Two uprights like this carry a robot's top plate above its foot plate, and they are welded to both. The plates lie parallel, with 71.4 mm between their faces. Measured from their common front edge, the foot plate is 125 mm long and the top plate 210 mm; the robot's column stands 160 mm back, beyond the end of the foot. A 12.7 mm cross web meets the inner face 55 mm from the front. The robot weighs 45 kg, and weight and moving arms together bring a tipping moment of 650 N m in the upright's plane, shared by the pair. Yearly need: 400.

The column stands 35 mm behind the foot's end, so this part is a short bracket as well as a post. I cut it as one flat outline: 123 mm long at the foot, 201 mm at the top, with a straight sloping rear edge between. It starts 1 mm inside the plates' front edge, and at the top it ends 8 mm short of the plate's rear edge, which leaves room for a weld across its end.

The sloping edge makes the upright shallower toward the column, so the section under the column's axis works hardest. It is 38.5 mm deep and 15.88 mm thick, with a modulus of 3.9 cm³. Half the whole moment, 325 N m, gives 83 MPa there even without the top plate's help, about a third of the steel's yield point of 235 MPa. Strength alone would allow a thinner plate; the thickness goes into sideways stiffness, where only the web ties the two uprights together.

The material is S235, laser cut and tumbled before welding. There are no holes or bends, so one outline serves left and right.

CAD program (build123d, mm):

```python
"""Riser rib. y runs back from the column's axis, so the plates' front edge is at y = -160; z runs up from the foot plate's upper face."""

from build123d import *

SLAB = 12.7
HEAVY = 15.88
FOOT_FRONT = -160
FOOT_BACK = -35
RIB_Z = HEAVY + SLAB
RISER_TOP_Z = 100
RISER_BACK = 50


def outline(points):
    """A closed sketch through points (u, v) or (u, v, corner radius)."""
    flat = [p[:2] for p in points]
    if sum(a[0] * b[1] - a[1] * b[0] for a, b in zip(flat, flat[1:] + flat[:1])) < 0:
        flat.reverse()
    with BuildSketch() as sketch:
        Polygon(*flat, align=None)
        for u, v, *radius in points:
            if radius and radius[0]:
                fillet(sketch.vertices().sort_by_distance((u, v, 0))[0], radius[0])
    return sketch.sketch


def span(half, middle=0):
    return middle - half, middle + half


def pad(plane, points, start, end, mode=Mode.ADD, draft=0):
    """Extrudes an outline along the plane's normal."""
    face = plane.offset(start) * outline(points).face()
    if end < start:
        face = -face
    extrude(face, abs(end - start), taper=draft, mode=mode)


height, overhang = RISER_TOP_Z - RIB_Z, RISER_BACK - 8
with BuildPart() as part:
    pad(Plane.YZ, [(FOOT_FRONT + 1, 0), (FOOT_BACK - 1, 0), (overhang, height), (FOOT_FRONT + 1, height)], *span(HEAVY / 2))

result = part.part
```
